We need the floor of a greenhouse robot's equipment bay; 50 a year. It closes the bay against spray from below, carries the batteries and cools the computer.

Datum: rear edge of the frame, x forward, y from the centre line. The plate hangs under three 30 mm cross tubes at x = 15, 250 and 510, each 378 mm long, with M6 threads at y = ±150. Welding may move these by 0.7 mm. The frame ends at x = 525.

A welded aluminium battery tray, 207 x 340 mm, of 1.5 mm sheet with 28 mm lips, sits on top, centred on x = 380, with a drain in its middle. It holds 28 kg. Two M8 clamp pillars stand at x = 380, y = ±179, and hold the batteries down with 800 N. A control box on four M4 studs (x = 54 and 150, y = ±60) gives off 12 W through its floor, which ends at x = 167. Water can collect between there and the tube at 250. Jolts reach about 6 g; air reaches 40 °C, and the computer is rated to 70 °C.

The plate has to be floor, beam and heat sink, so I make it one flat sheet of 3 mm 5052-H32 aluminium, 525 x 378 mm, laser cut. The tray can be welded to it, and it spreads heat well.

Between the tubes at 250 and 510 the batteries bend it with 275 N x (260/4 - 207/8) mm = 10.8 N m. Across the row of holes at x = 380 that gives 20 MPa, or about 120 at 6 g, which 5052-H32 bears: it yields at 160.

From side to side the plate hangs on screws 300 mm apart, and the pillars pull its edges up. At 6 g that makes 1650 N x (300/4 - 340/8) mm + 800 N x (358/4 - 340/8) mm = 91 N m. The sheet alone would see about 230 MPa and yield; together with the tray's lips it stays near 105. So the tray is spot welded every 40 mm along its front and rear edges, 12 mm inside them. Welding softens the sheet there to about 65 MPa, but the batteries load it with only 55 at 6 g.

The underside has 0.198 m². At about 8 W/m²K it sheds 12 W with a mean rise of 7.6 K. The far end of a 3 mm sheet stays cooler, so under the box the rise is about 12 K. In air of 40 °C that is 52 °C, which leaves 18 K between plate and computer. Bare aluminium hardly radiates, so the plate is powder coated black, after the tray is welded on.

The six frame holes are 7.5 mm for M6, to take up the welding error. One 8 mm drain lies under the tray's own, the other at x = 201, midway between box and tube. The outline's edges are broken 0.3 mm for hands.

The part in build123d (millimetres):

```python
"""Belly plate. Also the control box's heat sink: its underside lies in the open air, and is coated so that it radiates.
The origin lies 415 mm ahead of the frame's rear edge, so x is the brief's less 415; the underside is on z = 0."""

from build123d import *

TUBE = 30
FRAME_IN = 189
FRAME_REAR = -415
BAY_X = (-165, 95)  # uprights of the battery bay
LOW_CROSS_X = (FRAME_REAR + TUBE / 2, *BAY_X)
CROSS_L = 2 * FRAME_IN
FLOOR_SCREW_Y = 150
DRAIN_D = 8
WELD_HOLE = 7.5  # for M6 screws that go into the welded frame, whose seats may stray 0.7
BELLY_T = 3
CLEAR = {3: 3.4, 4: 4.5, 5: 5.5, 6: 6.6, 8: 9}  # clearance holes
EDGE_BREAK = 0.3  # of the cut edges that a hand meets
BATTERY_X = sum(BAY_X) / 2
BAR_SCREW_Y = 179
BOX_X = -313
MOUNT_PITCH = (96, 120)
BOX_DRAIN_X = -214  # drains the belly plate ahead of the box
SIDES = (1, -1)  # left, right


def break_edges(sheet, t, edge, open_holes=()):
    """Chamfers the outline, windows and open holes (by diameter) of the sheet that is being built, on both faces. With an edge of 0 it stays as cut."""
    def across(e):
        return abs(e.length - t) < 1e-3

    if edge:
        cuts = [f for f in sheet.faces() if 2 * f.area < t * sum(e.length for e in f.edges()) and any(map(across, f.edges()))]
        edges = [e for f in cuts for e in f.edges() if not across(e)]
        chamfer([e for e in edges if edges.count(e) == 1 and (not e.is_closed or round(2 * e.radius, 2) in open_holes)], edge)


def corners(w, h, at=(0, 0)):
    return [(at[0] + i * w / 2, at[1] + j * h / 2) for i in (-1, 1) for j in (-1, 1)]


edge = EDGE_BREAK

with BuildPart() as plate:
    with BuildSketch():
        with Locations((FRAME_REAR, 0)):
            RectangleRounded(BAY_X[1] + TUBE / 2 - FRAME_REAR, CROSS_L, 6, align=(Align.MIN, Align.CENTER))
        with Locations(*[(x, s * FLOOR_SCREW_Y) for x in LOW_CROSS_X for s in SIDES]):
            Circle(WELD_HOLE / 2, mode=Mode.SUBTRACT)
        with Locations(*corners(*MOUNT_PITCH, (BOX_X, 0))):
            Circle(CLEAR[4] / 2, mode=Mode.SUBTRACT)
        with Locations((BATTERY_X, 0), (BOX_DRAIN_X, 0)):
            Circle(DRAIN_D / 2, mode=Mode.SUBTRACT)
        with Locations(*[(BATTERY_X, s * BAR_SCREW_Y) for s in SIDES]):
            Circle(CLEAR[8] / 2, mode=Mode.SUBTRACT)
    extrude(amount=BELLY_T)
    break_edges(plate, BELLY_T, edge)

result = plate.part
```
